This front panel covers the racking drive of a breaker cradle and carries its controls.

Datum: the steel mounting face and the racking socket's axis; x to the right, z up, distances forward.
- Two M5 threads in the face, at (-136.3, 6) and (137, -5.5).
- Socket: access for a 10 mm hexagon crank.
- Position dial, 21.6 across, at (-45.4, 0); rim 34 to 38 forward.
- Lock knob, 30 across on an 8.1 shaft, at (45.3, 0), seated 38 forward. Its blade, 11 wide, points left to the socket's axis, swings 19° up from level at 33.5 to 35 forward and needs a stop when level.
- Stowed crank, 16 across, at (-104.3, -9.5), end 42 forward; fingers must grip it.
- Room: z from -23 to 30. Beyond 27 forward, a door opening 300 wide, centred at x = 2. A door catch, 2 thick, stands on the face from x = 150 and z = 2 up.
- Flame-retardant, indoors, 2,000 a year.

Four controls at different depths, plus guides and a stop, would take many bent and turned pieces. One moulding in PC-ABS V0 holds them all, and 2,000 a year carries the mould.

It is a shell open to the rear, 296 x 46, with 2.5 mm walls and 0.5° of draft. Its middle is crowned by 9.5. Socket, dial and knob each get a round well. The knob's well has a floor 2.5 thick with an 8.2 bearing hole, and a peg beside it stops the blade when level.

Round the crank the face is sunk by 4, so the crank's end stands 9.5 proud for the fingers. An arch behind the 17.4 hole leads it in.

The screws sit at the bottom of deep wells, on a 2.5 floor against the steel. Short M5 screws then clamp the panel without bending its face. Ribs tie both wells to the end walls.

CAD program (build123d, mm):

```python
"""Racking panel, in the cradle's coordinates: the mounting face is y = 11, the socket's axis x = -2, z = 91, and forward is -y."""

import math
from build123d import *

def polar(centre, radius, angle):
    return (centre[0] + radius * math.cos(math.radians(angle)), centre[1] + radius * math.sin(math.radians(angle)))


def heading(a, b):
    return math.degrees(math.atan2(b[1] - a[1], b[0] - a[0])) % 360


SIDES = (-1, 1)
DRAFT = 0.5
CLEAR = {3: 3.4, 4: 4.5, 5: 5.5, 6: 6.6, 8: 9}
PAN_Y = (11, 300)
PANEL_X, PANEL_Z, PANEL_Y, PANEL_CROWN, PANEL_CROWN_X = (-149.6, 146.7), (68.5, 114.3), -25.5, 9.5, (-80, 77)
SOCKET, DIAL, KNOB, CRANK_HOLE = (-2, 91), (-47.4, 91), (43.3, 91), (-106.3, 81.5)
PANEL_SCREWS, PANEL_WELLS, PANEL_TIES = [(-138.3, 97), (135, 85.5)], (13.5, 12), (13, 9)
PANEL_RECESS, PANEL_RECESS_X = 4, (-125, -87.4)
SKIN = 2.5  # the panel's wall
KNOB_SEAT_Y = -27


def outline(points):
    """A face through corners (u, v) or (u, v, radius)."""
    corners = []
    for before, here, after in zip([points[-1], *points], points, [*points[1:], points[0]]):
        at, radius = Vector(*here[:2]), here[2] if len(here) > 2 else 0
        if radius:
            a, b = (Vector(*before[:2]) - at).normalized(), (Vector(*after[:2]) - at).normalized()
            half = math.acos(a.dot(b)) / 2
            run = radius / math.tan(half)
            corners.append([at + a * run, at + (a + b).normalized() * (radius / math.sin(half) - radius), at + b * run])
        else:
            corners.append([at])
    edges = []
    for corner, following in zip(corners, [*corners[1:], corners[0]]):
        if len(corner) == 3:
            edges.append(Edge.make_three_point_arc(*corner))
        if (following[0] - corner[-1]).length > 1e-6:
            edges.append(Edge.make_line(corner[-1], following[0]))
    return face_of(edges)


def face_of(edges):
    face = Face(Wire(edges))
    return face if face.normal_at().Z > 0 else -face


def rect(u0, u1, v0, v1, radius=0):
    return outline([(u0, v0, radius), (u1, v0, radius), (u1, v1, radius), (u0, v1, radius)])


def inset(us, vs, by, radius=0):
    return rect(us[0] + by, us[1] - by, vs[0] + by, vs[1] - by, radius)


def disc(centre, d):
    return face_of([Edge.make_circle(d / 2, Plane((*centre, 0)))])


def arm(a, radius_a, b, radius_b):
    """Two rounds and the tangents between them: a link, a lever or a slot."""
    way, flank = heading(a, b), math.degrees(math.acos((radius_a - radius_b) / math.dist(a, b)))
    near = [polar(a, radius_a, way + turn) for turn in (flank, 180, -flank)]
    far = [polar(b, radius_b, way + turn) for turn in (-flank, 0, flank)]
    return face_of([Edge.make_three_point_arc(*near), Edge.make_line(near[2], far[0]), Edge.make_three_point_arc(*far), Edge.make_line(far[2], near[0])])


def long_hole(a, b, width):
    return arm(a, width / 2, b, width / 2)


def before_crown(xs, y, rise):
    """All that lies in front of a face at y which is crowned between xs, seen from above."""
    corners = [(xs[1], y), (200, y), (200, -60), (-200, -60), (-200, y), (xs[0], y)]
    return face_of([Edge.make_three_point_arc(corners[-1], (sum(xs) / 2, y - rise), corners[0]), *[Edge.make_line(a, b) for a, b in zip(corners, corners[1:])]])


def pad(axis, faces, start, end, draft=0, mode=Mode.ADD, radius=0):
    """Extrudes a face, or several, from start to end along x (sketch in y, z), y (x, z) or z (x, y); with draft they narrow on the way, and a radius rounds the far end."""
    plane = {"x": Plane.YZ, "y": Plane.XZ, "z": Plane.XY}[axis]
    if axis == "y":
        start, end = -start, -end
    solids = []
    for face in faces if isinstance(faces, list) else [faces]:
        reach = face.normal_at() * abs(end - start)
        solid = Solid.extrude_taper(face, reach, draft) if draft else Solid.extrude(face, reach)
        if (solid.center().Z < 0) != (end < start):
            solid = solid.mirror(Plane.XY)
        if radius:
            solid = solid.fillet(radius, max(solid.faces(), key=lambda side: abs(side.center().Z)).edges())
        solids.append(plane.offset(start).from_local_coords(solid))
    add(solids, mode=mode)


def pocket(axis, faces, start, end, draft=0, radius=0):
    pad(axis, faces, start, end, draft, Mode.SUBTRACT, radius)


def drill(axis, d, centres, start, end):
    pocket(axis, [disc(centre, d) for centre in centres], start, end)


def rooted(face, start, end, radius):
    """A drafted wall or boss along y that grows out of a skin, with a fillet round its root."""
    pad("y", face, start, end, DRAFT)
    room = Solid.extrude(Plane.XZ.offset(-min(start, end) - 0.1) * face, (0, abs(end - start) - 0.2, 0)).bounding_box()
    fillet([edge for edge in edges() if room.add(edge.bounding_box()).diagonal < room.diagonal + 1e-3], radius)


def crowned_room(xs, zs, ys, crown, rise, draft):
    """The inside of a shell with a crowned face, open to the rear and with rounded corners."""
    face, back = ys
    with BuildPart() as room:
        pad("y", inset(xs, zs, SKIN), back, face - rise, draft)
        pocket("z", before_crown(crown, face + SKIN, rise), *zs)
        fillet(room.edges().filter_by(lambda edge: edge.center().Y < back - 1), SKIN / 2)
    return room.part


def cut(*faces):
    add(list(faces), mode=Mode.SUBTRACT)


def finger_recess(wall):
    """Round the crank's grip, seen from above, with this much wall behind it."""
    shift = wall * (math.sqrt(2) - 1)
    left, right = ([(x + s * 3, PANEL_Y - 1), (x + s * 3, PANEL_Y + wall), (x + s * shift, PANEL_Y + wall, wall / 2), (x + s * (shift - PANEL_RECESS), PANEL_Y + PANEL_RECESS + wall, SKIN / 2 + wall)]
                   for s, x in zip(SIDES, PANEL_RECESS_X))
    return outline(left[::-1] + right)


front, back, recess, arch_foot = PANEL_Y - PANEL_CROWN - 1, PAN_Y[0], PANEL_Y + PANEL_RECESS + SKIN, (CRANK_HOLE[0], PANEL_Z[0])
with BuildPart() as panel:
    pad("y", rect(*PANEL_X, *PANEL_Z), back, front, DRAFT)
    cut(crowned_room(PANEL_X, PANEL_Z, (PANEL_Y, back), PANEL_CROWN_X, PANEL_CROWN, DRAFT))
    pad("y", outline([(PANEL_X[1] - 1, 70.5), (154, 70.5, 3), (154, 85, 1), (PANEL_X[1] - 1, 85)]), back, back - SKIN, DRAFT)  # lug on the right end, with two ribs
    pad("y", [rect(PANEL_X[1] - 1, 153, z - 0.75, z + 0.75) for z in (79, 83)], back - SKIN, back - 2 * SKIN, DRAFT)
    pad("z", finger_recess(SKIN), PANEL_Z[0] + 1, PANEL_Z[1] - 1)
    with BuildPart():  # an arch on the lower wall leads the crank
        pad("y", long_hole(CRANK_HOLE, arch_foot, 21.6), recess, 0, DRAFT)
        pocket("y", long_hole(CRANK_HOLE, arch_foot, 18.4), 0, recess, DRAFT)
        split(bisect_by=Plane.XY.offset(PANEL_Z[0] + 1))
    pocket("z", finger_recess(0), 70.8, 112)
    pocket("y", disc(CRANK_HOLE, 17.4), PANEL_Y, recess, DRAFT)
    for centre, d in ((SOCKET, 21.8), (DIAL, 26.5), (KNOB, 35)):
        rooted(disc(centre, d), front, KNOB_SEAT_Y + SKIN, 1)
    pocket("y", [disc(SOCKET, 17.8), disc(DIAL, 22.5)], front, KNOB_SEAT_Y + SKIN, DRAFT)  # the dial's rim ends behind its well, and its gate runs free
    pocket("y", disc(KNOB, 30.8), front, KNOB_SEAT_Y, DRAFT)
    drill("y", 8.2, [KNOB], KNOB_SEAT_Y, KNOB_SEAT_Y + SKIN)
    pad("y", disc((KNOB[0] - 28, KNOB[1] - 7.5), 4.2), front, -21, DRAFT)  # stops the lock blade
    for centre, d, tie, wall in zip(PANEL_SCREWS, PANEL_WELLS, PANEL_TIES, (PANEL_X[0] + 1, PANEL_X[1] - 1)):
        pad("y", disc(centre, d + 4), PANEL_Y, back, DRAFT)
        pad("y", rect(centre[0], wall, centre[1] - tie / 2, centre[1] + tie / 2), PANEL_Y, back, DRAFT)
        fillet(panel.edges().filter_by(lambda edge: edge.length > 25 and abs(edge.center().X - wall) < 5 and abs(abs(edge.center().Z - centre[1]) - tie / 2) < 0.3), 1)
        pocket("y", disc(centre, d), PANEL_Y, back - SKIN, DRAFT)
    drill("y", CLEAR[5], PANEL_SCREWS, back - SKIN, back)
    pocket("z", before_crown(PANEL_CROWN_X, PANEL_Y, PANEL_CROWN), *PANEL_Z)

result = panel.part
```
